We need the bearing housing for a delivery robot's suspension arm, 240 a year. Datum: the outer face of the chassis wall, outward positive.

- The wall is 9.4 mm thick, with a 26.2 mm hole on the pivot axis and four 5.5 mm holes on a 36 mm circle, at 45° to the vertical. Screws can only come from inside.
- An 18 mm pin turns in two flanged polymer bushes, 20 mm outside and 17 mm long, flanges 26 × 1 mm. The pin's shoulder is at +23, its washer at -32.2; allow 0.2 mm of end play.
- The arm's flat boss is at +23.5. An O-ring, 26 mm inside and 2 mm thick, seals against it and needs a 1.5 mm gap.
- A trim panel on the wall has a 45 mm opening.

Worst loads: 171 N m tilting the pin, or 1.7 kN across it at +23. The arm swings 13.5°, in rain and road salt.

The tilting moment decides the shape: the bushes should sit far apart, but little room is left outside the wall. So the housing passes through it. A 44 mm barrel stands 22 mm out, and a 26 mm spigot reaches 31 mm in. With a bush at each end, their middles are 37 mm apart: 171 N m / 37 mm = 4.6 kN, or 16 MPa on 18 × 16 mm of bush.

It is turned from 6061-T6 and left bare. Spigot and 20 mm bore are cut in one chucking, so the pivot sits true to the wall's hole. Both ends of the bore are chamfered to lead the bushes in.

Four blind M5 threads, 12 mm deep, take the screws from inside and leave the outer face whole for the O-ring. That face at +22 plus the 1 mm flange meets the pin's shoulder, and leaves the seal its 1.5 mm. A shallow groove runs round the barrel.

The model, in CadQuery:

```python
"""Pivot housing."""

import math
import cadquery as cq

PITCH = {2: 0.4, 3: 0.5, 4: 0.7, 5: 0.8, 6: 1.0, 8: 1.25, 10: 1.5}
ARM_T = 19
ARM_IN = 177
ARM_OUT = ARM_IN + ARM_T
BUSH_D = 20
ARM_BOSS = (43, 10.5)
PIN_PROUD = 0.5
HOUSING_D, HOUSING_RING = 44, 12
SPIGOT_D, SPIGOT_L, HOUSING_PCD = 26, 31, 36
CHASSIS_HALF = 143
BUSH_FLANGE = 1


def polar(r, angle):
    return r * math.cos(math.radians(angle)), r * math.sin(math.radians(angle))


def circle_of(d, count, first=0):
    return [polar(d / 2, first + k * 360 / count) for k in range(count)]


def turned(profile):
    """A turned piece from its half section (radius, z)."""
    return cq.Workplane("XZ").polyline(profile).close().revolve(360, (0, 0, 0), (0, 1, 0))


def tap_drill_depth(size, depth):
    return depth + 3 * PITCH[size]


def blind_thread(size, depth):
    """A tapped hole from z = 0 down, with its core hole and the drill's point."""
    core, deep = (size - PITCH[size]) / 2, tap_drill_depth(size, depth)
    return turned([(0, 0), (size / 2, 0), (size / 2, -depth), (core, -depth), (core, -deep), (0, -deep - 0.6 * core)])


def tube_of(bore, outside, low, high):
    return turned([(bore / 2, low), (outside / 2, low), (outside / 2, high), (bore / 2, high)])


PIN_FACE = -ARM_T - ARM_BOSS[1] - PIN_PROUD
HOUSING_L = ARM_OUT + PIN_FACE - BUSH_FLANGE - CHASSIS_HALF
HOUSING_PROFILE = [
    (BUSH_D / 2 + 0.5, -SPIGOT_L), (SPIGOT_D / 2 - 0.8, -SPIGOT_L), (SPIGOT_D / 2, 0.8 - SPIGOT_L), (SPIGOT_D / 2, 0), (HOUSING_D / 2, 0), (HOUSING_D / 2, HOUSING_L - 0.8), (HOUSING_D / 2 - 0.8, HOUSING_L),
    (BUSH_D / 2 + 0.5, HOUSING_L), (BUSH_D / 2, HOUSING_L - 0.5), (BUSH_D / 2, 0.5 - SPIGOT_L),
]
HOUSING_HOLES, HOUSING_THREAD, RING_GROOVE = circle_of(HOUSING_PCD, 4, 45), 12, (HOUSING_D - 1.6, 2)

thread = blind_thread(5, HOUSING_THREAD).rotate((0, 0, 0), (1, 0, 0), 180).val()
threads = cq.Workplane("XY").pushPoints(HOUSING_HOLES).eachpoint(lambda loc: thread.moved(loc))

housing = (
    turned(HOUSING_PROFILE)
    .cut(tube_of(RING_GROOVE[0], HOUSING_D + 1, HOUSING_RING, HOUSING_RING + RING_GROOVE[1]))
    .cut(threads)
)

result = housing
```
